Here's a cosmetic piece: a silver plate on the outside of a toy robot's left thigh. The customer changes colours every season, so its colour has to be independent of the leg's.

Heights are from the floor, fore-and-aft places from the hip axis (backwards positive). The thigh's shell is ABS, and its skin is curved both ways. Along its middle it stands 12.6 mm out from the leg's seam at 114 up, 10.9 at 127 and 8.5 at 140. The plate has to follow it. The skin has two holes of 3.16 mm, square to the seam, at 5.6 back, 134.2 up and at 0, 120.5 up. Inside the shell you may use 3 mm behind the skin.

It must hide a screw well 4.4 mm wide at 6.4 back, 128 up. It goes on after that screw, carries no load except a child's fingernails, and must not come off. 200,000 a year.

A separate plate lets the colour change by paint alone. It is ABS like the thigh's shell, so it cements well to it, injection moulded and sprayed silver.

Its back is the thigh's own surface moved out by 0.08 mm, which leaves an even film of cement over the whole area. The front is the same surface moved out by 2.8 mm. Inside a rim 1 to 1.4 mm wide, narrowest along the lower edge, the face is dished by 0.5 mm, so the plate is about 2.2 mm thick there and 2.7 at the rim.

The outline is about 22 mm wide and 33 mm high, with rounded corners, and covers the screw well. Its edges lean in by 2° for the mould.

Two 3 mm pegs enter the 3.16 mm holes and end 2.4 mm under the skin. Two are needed because one would let the plate turn while the cement sets.

Each peg has a core hole about 1.5 mm wide and 2.5 mm deep, from its tip to the plate's back. Solid pegs would be 0.8 mm thicker than the 2.2 mm face in front of them, and would leave sink marks that silver paint shows up. The hole leaves a wall of 0.7 to 0.8 mm, about a third of the face's thickness, and tapers by 0.7° a side for its core pin.

The part in CadQuery (millimetres):

```python
"""Left thigh trim. X runs backwards from the hip axis, Y up from the floor, Z outwards from the leg's seam."""

import cadquery as cq
from math import acos, cos, hypot, pi, radians, sin, tan

DRAFT = 1.2
RIB_DRAFT = 0.7
LEAN = 2
CEMENT = 0.08
PEG = 3
PEG_CORE = 1.6  # at Z = 6, which is 0.5 short of the upper peg's tip and 3.2 short of the lower one's; it narrows from there
THIGH = [(91.4, -17.5, 15.5, 12.8, 14.7, 4.4), (102, -17.8, 15.5, 12.9, 14.6, 3.8), (114, -18.2, 15.8, 12.6, 14.5, 3.3), (122, -18.2, 15.8, 11.6, 14.2, 3), (127, -17.9, 15.8, 10.9, 11.6, 2.9), (132, -17.4, 15.6, 10.1, 9.9, 2.8),
         (140, -16, 14.6, 8.5, 9.8, 2.7), (145, -13.4, 12.6, 7, 9.2, 2.6), (149.5, -8.4, 8, 4.2, 6.4, 2.3), (151.8, -2.5, 2.5, 1.2, 2, 2)]
TRIM = [(-1, 144.7, 1), (-2.6, 127, 12), (-10, 120, 3), (-9, 112.4, 3), (-3, 113, 3), (3.5, 117, 4), (8, 111, 2), (12.6, 112.4, 2), (11.6, 128, 30), (8, 144.7, 1)]
TRIM_H, TRIM_RIM, TRIM_DISH, TRIM_PEGS = 2.8, 1.4, 0.5, [(5.6, 134.2), (0, 120.5)]


def slope(angle):
    return tan(radians(angle))


def corners(points, inset):
    """Each corner of a counterclockwise polygon moved in by inset, with the directions of its sides and its radius."""
    spots = [cq.Vector(x, y, 0) for x, y, _ in points]
    for k, spot in enumerate(spots):
        a, b = (spot - spots[k - 1]).normalized(), (spots[(k + 1) % len(spots)] - spot).normalized()
        radius = max(points[k][2] - inset * (1 if a.cross(b).z > 0 else -1), 0.2)
        yield spot + cq.Vector(0, 0, 1).cross(a + b) * (inset / (1 + a.dot(b))), a, b, radius


def outline(points, z=0, inset=0):
    """A closed outline through corners (x, y, radius)."""
    ends = []
    for spot, a, b, radius in corners(points, inset):
        run = radius * tan(acos(min(a.dot(b), 1)) / 2)
        ends.append((spot - a * run, spot + b * run))
    sketch = cq.Workplane("XY", origin=(0, 0, z)).moveTo(ends[-1][1].x, ends[-1][1].y)
    for start, end in ends:
        sketch = sketch.lineTo(start.x, start.y).tangentArcPoint((end.x, end.y), relative=False)
    return sketch.close().val()


def prism(points, z0, z1, draft=DRAFT, inset=0):
    """An outline extruded from z0 to z1; it narrows on the way by draft, or widens if that is negative."""
    ends = [outline(points, z0, inset), outline(points, z1, inset + abs(z1 - z0) * slope(draft))]
    return cq.Workplane(obj=cq.Solid.makeLoft(ends, True))


def stride(a, b):
    """Distance between two rows."""
    return hypot(b[0] - a[0], max(abs(v - u) for u, v in zip(a[1:5], b[1:5])))


def running(steps):
    """Running total of the steps, from 0."""
    out = [0]
    for step in steps:
        out.append(out[-1] + step)
    return out


def find(places, v):
    """Index of the last of the rising places that is not beyond v."""
    return sum(p <= v for p in places) - 1


def faired(rows, count=160):
    """Many rows on curves that pass through the given ones without overshoot."""
    steps = [stride(a, b) for a, b in zip(rows, rows[1:])]
    rates = [[(v - u) / h for u, v in zip(a, b)] for a, b, h in zip(rows, rows[1:], steps)]
    slopes = [rates[0], *([2 * p * q / (p + q) if p * q > 0 else 0 for p, q in zip(a, b)] for a, b in zip(rates, rates[1:])), rates[-1]]
    run, out = running(steps), []
    for i in range(count + 1):
        s = run[-1] * i / count
        k = min(find(run, s), len(steps) - 1)
        t, h = (s - run[k]) / steps[k], steps[k]
        out.append([(1 + 2 * t) * (1 - t) ** 2 * a + t * (1 - t) ** 2 * h * p + t * t * (3 - 2 * t) * b + t * t * (t - 1) * h * q for a, b, p, q in zip(rows[k], rows[k + 1], slopes[k], slopes[k + 1])])
    return out


def stations(rows, inset, count):
    """Evenly spaced sections of the surface that lies inset below the skin."""
    fine = faired(rows)
    places = [r[0] for r in fine]

    def row_at(v):
        k = min(max(find(places, v), 0), len(fine) - 2)
        t = min(max((v - places[k]) / (places[k + 1] - places[k]), 0), 1)
        return [a + (b - a) * t for a, b in zip(fine[k], fine[k + 1])]

    def sunk(v):
        ball = [(row_at(v + inset * sin(t * pi / 40)), inset * cos(t * pi / 40)) for t in range(-20, 21)]
        pick = min if inset > 0 else max
        return [v, *(s * pick(s * r[i] - rise for r, rise in ball) for i, s in ((1, -1), (2, 1), (3, 1), (4, 1))), row_at(v)[5]]

    first, last = places[0] + inset, places[-1] - inset
    sections = [sunk(first + (last - first) * k / 200) for k in range(201)]
    fine_in = [r for r in sections if min(r[2] - r[1], 2 * r[3], 2 * r[4]) > 1.5]
    run = running(stride(a, b) for a, b in zip(fine_in, fine_in[1:]))
    out = []
    for i in range(count):
        s = run[-1] * i / (count - 1)
        k = min(find(run, s), len(run) - 2)
        out.append(sunk(fine_in[k][0] + (fine_in[k + 1][0] - fine_in[k][0]) * (s - run[k]) / (run[k + 1] - run[k])))
    return out


def arch(p):
    """A cubic B-spline with nine poles and evenly spaced knots, drawn through its points at the knots."""
    points = [
        p[0],
        (p[1] * 3 + p[2] * 7 + p[3] * 2) * (1 / 12),
        *((p[k - 1] + p[k] * 4 + p[k + 1]) * (1 / 6) for k in (3, 4, 5)),
        (p[5] * 2 + p[6] * 7 + p[7] * 3) * (1 / 12),
        p[8],
    ]
    tangents = [(p[1] - p[0]) * 3, (p[8] - p[7]) * 3]
    return cq.Edge.makeSpline(points, tangents=tangents, parameters=[float(k) for k in range(7)], scale=False)


def hull(rows, inset, count=22):
    """A sculpted half lofted through rows (place, from, to, height above the seam, height below it, fullness).
    It is the surface that lies inset under the skin, and reaches a little past the seam."""
    wires, past = [], 0.3
    for k, (v, u0, u1, above, _, full) in enumerate(stations(rows, inset, count)):
        boxy, tilt = (2 ** (-1 / full) - 0.707) / 0.184, slope(DRAFT) * (1 - 2 * k / (count - 1))
        quarter = [(1, 0), (1, 0.19 + 0.25 * boxy), (0.85 + 0.14 * boxy, 0.6 + 0.33 * boxy), (0.42 + 0.18 * boxy, 0.97 + 0.03 * min(2 * boxy, 1))]
        poles = []
        for a, b in [(-a, b) for a, b in quarter] + [(0, 1)] + quarter[::-1]:
            z = b * above or -past
            poles.append(cq.Vector((u0 + u1) / 2 + a * ((u1 - u0) / 2 - z * slope(LEAN)), v + z * tilt, z))
        wires.append(cq.Wire.assembleEdges([arch(poles), cq.Edge.makeLine(poles[-1], poles[0])]))
    return cq.Workplane(obj=cq.Solid.makeLoft(wires))


def make_left_thigh_trim():
    back = hull(THIGH, -CEMENT)
    dish = prism(TRIM, 17, 3, 2, TRIM_RIM).cut(hull(THIGH, TRIM_DISH - TRIM_H))
    trim = hull(THIGH, -TRIM_H).intersect(prism(TRIM, 3, 17, 2)).cut(back).cut(dish)

    pegs = cq.Workplane("XY").pushPoints(TRIM_PEGS).circle(PEG / 2).extrude(17)
    trim = trim.union(pegs.intersect(hull(THIGH, -1)).cut(hull(THIGH, 2.4)))

    cores = cq.Workplane("XY", origin=(0, 0, 6)).pushPoints(TRIM_PEGS).circle(PEG_CORE / 2).extrude(11, taper=RIB_DRAFT)
    return trim.cut(cores.intersect(back))  # cored up to the plate's back, against sink marks


result = make_left_thigh_trim()
```
